This is the fixed foot of a six-axis welding robot, and the whole arm turns on top of it. We need 60 a year. Heights are from the mounting face, positions from the turning axis.

- Below: four M16 bolts on a 280 mm square, put in from above with 30 mm washers.
- Above: a reducer flange, 172 mm across, seats at 216 mm. Eight M10 screws on a 140 mm circle hold it from below, at 13° and 39° either side of the left and right directions.
- A 52 mm cable tube passes up the middle. Grease above must not leak down.
- In front, at 130 mm radius, a pressed 20 x 45 mm stop pin reaches up to 259 mm and takes 9.2 kN sideways.
- Cables plug in at the rear. Once the foot is bolted down, a fitter must still reach clamps inside, 58 mm up.
- Under the ceiling, four M5 screws on a 70 mm circle hold the cable tube's flange, and two more hold the clamps' bracket.
- On the left, a 60 mm square battery case goes in 132 mm up, on four M5 screws. Fork-lift brackets take two M10 screws on each side of the foot. The reducer's grease goes in at the rear, 209 mm up, through an M6 hole.
- Worst tipping moment: 3.3 kN m, when the arm hits a stop.
- No tool above €8,000.

The base stands still, so its weight costs no motor torque. That lets me use cast iron, which is stiffer than aluminium, and a sand pattern suits the tooling limit.

The body is a hollow eight-sided column with 7 mm walls on a 326 mm square foot, 24 mm thick. The cut corners leave about 34 mm from each M16 bolt's centre to the wall, so washer and spanner fit. Tipping about the foot's edge puts 3,300 / 0.303 / 2 = 5.4 kN on each far bolt.

The ceiling is milled to 16 mm between the screw heads and the reducer's seat. A recess 4 mm deep centres the flange, and O-ring grooves on both faces keep the grease up. A lug in front holds the pin 22 mm deep. The rear has a 148 x 110 mm window for the fitter's hand, framed by a milled face that takes the connector plate.

The model, in build123d:

```python
"""Base."""

import math
from collections import namedtuple
from build123d import *

Facing = namedtuple("Facing", "side box top bottom")
Pocket = namedtuple("Pocket", "side box radius top bottom")
Contour = namedtuple("Contour", "side box radius top bottom")
Bore = namedtuple("Bore", "side at d top bottom cored lead", defaults=(0, 0))  # with a lead-in it is a seat
Groove = namedtuple("Groove", "side at d top")
Holes = namedtuple("Holes", "side points d top bottom kind sink", defaults=("through", 0))  # or blind, jigged (blind, by a twist drill), flat, seat (flat and fine-bored), reamed, tapped, tapped through, threaded (a bore)
Gear = namedtuple("Gear", "module teeth shift thinning", defaults=(0, 0.06))  # shift and thinning in modules
Reducer = namedtuple("Reducer", "name d pilot back flange nose pcd count screw out face out_pcd out_screw stack gears sun planet hole grams")
CENTRE = (0, 0)
LEAD = 0.5  # lead-in chamfer of seats, spigots and shaft ends
EASE = 0.06  # more play where a spigot or its seat is too large to hold 0.04
SNUG = 0.02  # off the stop pin's bore, N7
PITCH = {3: 0.5, 4: 0.7, 5: 0.8, 6: 1, 8: 1.25, 10: 1.5, 12: 1.75, 16: 2, 20: 1, 22: 1.5, 25: 1.5, 25.4: 25.4 / 32, 36: 1.5}
CLEAR = {3: 3.4, 4: 4.5, 5: 5.5, 6: 6.6, 8: 9, 10: 11, 12: 13, 16: 18}
DRILL_POINT, JIG_POINT = 140, 118
TAP_RUN_OUT = 2.5  # pitches drilled beyond a blind thread
GROOVE_WIDTH = 4
GROOVE_DEPTH = 2.4
STOP_PIN = (20, 45)
STOP_DEPTH = 22
ZERO_MARK = (3, 2)  # diameter and depth: a pair lines up across each joint at its zero
GREASE_PLUG, GREASE_THREAD = (6, 6), 9  # M6 as on a DIN 71412 nipple. Each reducer lies between its grease inlet and its outlet


def polar(radius, angle, at=CENTRE):
    return (at[0] + radius * math.cos(math.radians(angle)), at[1] + radius * math.sin(math.radians(angle)))


def bolt_circle(pcd, count, start=0, at=CENTRE):
    return [polar(pcd / 2, start + 360 * k / count, at) for k in range(count)]


def square(a, b=None, at=CENTRE):
    return rectangle(at[0] - a / 2, at[0] + a / 2, at[1] - (b or a) / 2, at[1] + (b or a) / 2)


def rectangle(a0, a1, b0, b1):
    return [(a0, b0), (a1, b0), (a1, b1), (a0, b1)]


def octagon(width, corner, at=CENTRE):
    h, k = width / 2, width / 2 - corner
    return [(at[0] + a, at[1] + b) for a, b in ((h, -k), (h, k), (k, h), (-k, h), (-h, k), (-h, -k), (-k, -h), (k, -h))]


def mirrored(upper):
    """An outline or a hole pattern from its upper half."""
    return [*upper, *[(a, -b, *radius) for a, b, *radius in reversed(upper)]]


def sleeve(bore, d, low, high):
    return [(bore, low), (d, low), (d, high), (bore, high)]


def carrier_bolts(reducer, at=CENTRE):
    """Two groups of four, between the cranks."""
    return [polar(reducer.out_pcd / 2, middle + step, at) for middle in (90, 270) for step in (-39, -13, 13, 39)]


def zero_mark(side, at, level):
    inward = 1 if side[0] == "-" else -1
    return Holes(side, [at], ZERO_MARK[0], level - inward, level + inward * ZERO_MARK[1], "jigged")


def grease_way(side, at, mouth, end, d=4):
    """A tapped mouth, and the drilled way from it to a reducer's room."""
    inward = 1 if side[0] == "-" else -1
    thread_end = mouth + inward * GREASE_THREAD
    return [Holes(side, [at], GREASE_PLUG[0], mouth - inward, thread_end, "tapped"), Holes(side, [at], d, thread_end, end, "jigged")]


J1_REDUCER = Reducer("J1 reducer", 222, 182, 6, 57, 57, 204, 12, 8, 172, 64, 140, 10, 6, -4, Gear(1.25, 52), Gear(1.25, 40), 56, 14600)
TUBE_SEAL = (50, 62, 7)
FOOT_BOLTS = square(280)
FOOT, FOOT_HEIGHT, BASE_WALL = 326, 24, 7
BASE_ROWS = [(16, 280, 50), (44, 288, 49), (176, 306, 45), (186, 301, 46), (208, 254, 54), (222, 232, 64)]  # level, width, corner
BASE_CEILING, BASE_TOP, J1_CARRIER_SEAT = 200, 220, 216
STOP_LUG_TOP, J1_STOP_AT = 236, (130, 0)
STOP_LUG_ROWS = [(184, mirrored([(150, 36), (115, 64)])), (STOP_LUG_TOP + 2, mirrored([(147, 32), (115, 58)]))]
FOOT_NOTCH, RATING_PAD = rectangle(160, 170, -24, 24), [(146, 188), (149, 190), (137, 201), (135, 198)]
FORK_LEDGE, FORK_LEDGE_TOP, FORK_SCREWS = (170, FOOT - 6), 30, square(80, 300)  # ledges on both sides of the foot, tapped for fork-lift brackets
BASE_MARKS = [zero_mark("+X", (0, 230), 147.6)]
REAR_FACE, REAR_PAD, REAR_WINDOW = -156, rectangle(-92, 92, 34, 176), rectangle(-74, 74, 50, 160)
REAR_SCREWS = [(y, z) for y in (-83, 0, 83) for z in (42, 168)]
BASE_EARTH = [(83, 105)]  # takes the earth cable from the controller
BATTERY_FACE, BATTERY_AT, BATTERY_BOX = 154, (-4, 132), 60
BATTERY_SCREWS = square(76, 44, BATTERY_AT)
NAMEPLATE = rectangle(-72, 4, 40, 74)
TUBE_SCREWS, BRACKET_SCREWS = bolt_circle(70, 4, 45), [(66, -14), (66, 14)]
CEILING_HOLES = [Holes("-Z", TUBE_SCREWS + BRACKET_SCREWS, 5, BASE_CEILING, BASE_CEILING + 11, "tapped")]
J1_INLET_AT, J1_INLET_FACE, J1_INLET_STEP, J1_INLET_WELL = (0, 209), -122, -72, (-34, 0)  # the grease rises from the well along the cable tube
J1_INLET = [*grease_way("-X", J1_INLET_AT, J1_INLET_FACE, J1_INLET_STEP, 5), Holes("-X", [J1_INLET_AT], 4, J1_INLET_STEP - 2, J1_INLET_WELL[0] - 6, "jigged")]
BASE_CUTS = [
    Bore("-Z", CENTRE, 164, BASE_CEILING - 3, BASE_CEILING, 44),
    Facing("-Z", (-FOOT / 2, FOOT / 2, -FOOT / 2, FOOT / 2), -3, 0),
    Bore("-Z", CENTRE, 59.5, BASE_CEILING, BASE_CEILING + GROOVE_DEPTH, 44),
    Bore("+Z", CENTRE, 229, BASE_TOP + 3, BASE_TOP, 44),
    Bore("+Z", CENTRE, J1_REDUCER.out + EASE, BASE_TOP, J1_CARRIER_SEAT, 44, LEAD),
    Groove("+Z", CENTRE, 102, J1_CARRIER_SEAT),
    Bore("+Z", CENTRE, TUBE_SEAL[0] + 2, J1_CARRIER_SEAT, BASE_CEILING - 1, 44, LEAD),
    Bore("+Z", J1_INLET_WELL, 20, J1_CARRIER_SEAT, J1_INLET_AT[1] - 3),
    Pocket("+Z", (104, 158, -52, 52), 11, STOP_LUG_TOP + 2, STOP_LUG_TOP),
    Bore("+Z", J1_STOP_AT, STOP_PIN[0] - SNUG, STOP_LUG_TOP, STOP_LUG_TOP - STOP_DEPTH, 0, LEAD),
    Holes("+Z", carrier_bolts(J1_REDUCER), CLEAR[10], J1_CARRIER_SEAT, BASE_CEILING),
    Holes("-Z", FOOT_BOLTS, CLEAR[16], 0, FOOT_HEIGHT),
    Holes("-Z", FORK_SCREWS, 10, 0, FORK_LEDGE_TOP, "tapped through"),
    Facing("-X", (-92, 92, 34, 176), REAR_FACE - 2, REAR_FACE),
    Holes("-X", REAR_SCREWS + BASE_EARTH, 5, REAR_FACE, REAR_FACE + 11, "tapped"),
    Holes("-X", [J1_INLET_AT], 10, J1_INLET_FACE - 12, J1_INLET_FACE, "flat"),
    Facing("+Y", (-52, 44, 92, 172), BATTERY_FACE + 2, BATTERY_FACE),
    Holes("+Y", BATTERY_SCREWS, 5, BATTERY_FACE, BATTERY_FACE - 9, "tapped"),
]
CUT = Mode.SUBTRACT


def point(side, level, at=CENTRE):
    a, b = at[:2]
    return Vector({"X": (level, a, b), "Y": (a, level, b), "Z": (a, b, level)}[side[-1]])


def sign(side):
    return -1 if side[0] == "-" else 1


def spot(side, level, at=CENTRE, angle=0):
    """A place on a side: z looks out of it, and x lies at `angle` in the side's own two coordinates."""
    return Plane(point(side, level, at), x_dir=point(side, 0, polar(1, angle)), z_dir=point(side, sign(side))).location


def sketch(axis, level, corners, radius=0):
    """A polygon with rounded corners, across an axis. A radius shrinks where its sides are too short for it."""
    places = [point(axis, level, corner) for corner in corners]
    if not any(corner[2] if len(corner) > 2 else radius for corner in corners):
        return Face(Wire.make_polygon(places))
    ways = [((places[k - 1] - p).normalized(), (places[(k + 1) % len(places)] - p).normalized()) for k, p in enumerate(places)]
    halves = [math.radians(back.get_angle(on)) / 2 for back, on in ways]
    wanted = [(corner[2] if len(corner) > 2 else radius) / math.tan(half) for corner, half in zip(corners, halves)]
    turns = []
    for k, (p, (back, on), half) in enumerate(zip(places, ways, halves)):
        if not wanted[k]:
            turns.append([p])
            continue
        run = wanted[k] * min(1, *(0.98 * (places[j] - p).length / (wanted[j] + wanted[k]) for j in (k - 1, (k + 1) % len(places))))
        turns.append([p + back * run, p + (back + on).normalized() * run * (1 / math.cos(half) - math.tan(half)), p + on * run])
    edges = []
    for turn, following in zip(turns, turns[1:] + turns[:1]):
        edges += [Edge.make_three_point_arc(*turn)] if len(turn) > 1 else []
        edges.append(Edge.make_line(turn[-1], following[0]))
    return Face(Wire(edges))


def inset(corners, by, radius=0):
    """An anticlockwise outline moved inward all round."""
    places, moved = [complex(*corner[:2]) for corner in corners], []
    for k, (p, corner) in enumerate(zip(places, corners)):
        before, after = (1j * side / abs(side) for side in (p - places[k - 1], places[(k + 1) % len(places)] - p))
        q = p + by * (before + after) / (1 + (before * after.conjugate()).real)
        moved.append((q.real, q.imag, max((corner[2] if len(corner) > 2 else radius) - by, 2)))
    return moved


def pad(axis, low, high, corners, radius=0, mode=Mode.ADD):
    extrude(sketch(axis, low, corners, radius), high - low, dir=point(axis, 1), mode=mode)


def boss(axis, low, high, d, points=(CENTRE,), mode=Mode.ADD):
    with Locations(*[spot(axis, (low + high) / 2, at) for at in points]):
        Cylinder(d / 2, abs(high - low), mode=mode)


def blend(axis, sections, radius=0, ruled=True, mode=Mode.ADD):
    """A loft through sections (level, corners), or (level, corners, radius of the blend along that section)."""
    with BuildPart(mode=Mode.PRIVATE) as body:
        loft([sketch(axis, level, corners, radius) for level, corners, *_ in sections], ruled=ruled)
        for level, _, size in (section for section in sections if any(section[2:])):
            fillet(body.edges().filter_by(lambda edge: all(abs((edge @ t).dot(point(axis, 1)) - level) < 1e-3 for t in (0, 1))), size)
    add(body.part, mode=mode)


def tap_drill(d):
    return round(d - PITCH[d] + 0.01, 1)


def hole_profile(cut):
    """A hole from its mouth down, as a turned profile."""
    depth, cone = abs(cut.top - cut.bottom), 0.5 / math.tan(math.radians((JIG_POINT if cut.kind == "jigged" else DRILL_POINT) / 2))
    mouth = [(0, 0), (cut.sink, 0), (cut.d, (cut.d - cut.sink) / 2)] if cut.sink else [(0, 0), (cut.d, 0)]
    if cut.kind in ("tapped", "reamed"):
        drill, beyond = (tap_drill(cut.d), TAP_RUN_OUT * PITCH[cut.d]) if cut.kind == "tapped" else (cut.d - 0.2, 1)
        return [*mouth, (cut.d, -depth), (drill, -depth), (drill, -depth - beyond), (0, -depth - beyond - cone * drill)]
    return [*mouth, (cut.d, -depth), (0, -depth - (cone * cut.d if cut.kind in ("blind", "jigged") else 0))]


def cutters(cut):
    """What one machined feature takes away."""
    if isinstance(cut, (Facing, Pocket, Contour)):
        outline = sketch(cut.side, cut.top, rectangle(*cut.box), getattr(cut, "radius", 0))
        if isinstance(cut, Contour):
            outline = Face(sketch(cut.side, cut.top, inset(rectangle(*cut.box), -20)).outer_wire(), [outline.outer_wire()])
        return [Solid.extrude(outline, point(cut.side, cut.bottom - cut.top))]
    if isinstance(cut, Holes):
        profile = hole_profile(cut)
    elif isinstance(cut, Groove):
        profile = sleeve(cut.d - GROOVE_WIDTH, cut.d + GROOVE_WIDTH, -GROOVE_DEPTH, 0)
    else:
        depth = abs(cut.top - cut.bottom)
        profile = [(0, 0), *([(cut.d + 2 * cut.lead, 0)] if cut.lead else []), (cut.d, -cut.lead), (cut.d, -depth), (0, -depth)]
    hole = Solid.revolve(Rot(0, 0, 200) * sketch("Y", 0, [(d / 2, level) for d, level in profile]), 360, Axis.Z)
    return [spot(cut.side, cut.top, at) * hole for at in (cut.points if isinstance(cut, Holes) else [cut.at])]


def machine(cuts, tilt=0, swing=0):
    """Takes the machined features off the piece in hand. They may be given on the piece as turned about z by `tilt`, or about y by `swing`."""
    if cuts:
        add([solid for cut in cuts for solid in cutters(cut)], rotation=(0, -swing, -tilt), mode=CUT)


def base_casting():
    with BuildPart() as base:
        pad("Z", -3, FOOT_HEIGHT, square(FOOT), 24)
        fillet(base.edges().group_by(Axis.Z)[-1], 3)
        blend("Z", [(FOOT_HEIGHT - 4, square(*FORK_LEDGE)), (FORK_LEDGE_TOP, inset(square(*FORK_LEDGE), 0.5))], 4)
        blend("Z", [(level, octagon(width, corner)) for level, width, corner in BASE_ROWS], 22)
        blend("Z", STOP_LUG_ROWS, 8)
        room = [(-4, 270, 50), *BASE_ROWS[1:3], (BASE_CEILING - 3, 262, 52)]
        blend("Z", [(level, inset(octagon(width, corner), BASE_WALL, 22)) for level, width, corner in room], mode=CUT)
        pad("X", REAR_FACE - 2, REAR_FACE + 20, REAR_PAD, 8)
        pad("X", REAR_FACE - 3, REAR_FACE + 24, REAR_WINDOW, 8, CUT)
        pad("Y", BATTERY_FACE - 16, BATTERY_FACE + 2, square(94, 78, BATTERY_AT), 10)
        pad("Y", BATTERY_FACE - 20, BATTERY_FACE + 3, square(BATTERY_BOX + 3, at=BATTERY_AT), 8, CUT)
        pad("Y", 141, 149, NAMEPLATE, 3)
        pad("X", -29, 29, RATING_PAD)
        pad("Z", -4, FOOT_HEIGHT + 1, FOOT_NOTCH, 2, CUT)
        boss("Z", BASE_CEILING - 4, BASE_TOP + 3, 44, mode=CUT)
    return base.part


casting = base_casting()
cuts = BASE_CUTS + CEILING_HOLES + J1_INLET + BASE_MARKS
tilt = 0

with BuildPart() as piece:
    add(casting)
    machine(cuts, tilt)

result = piece.part
```
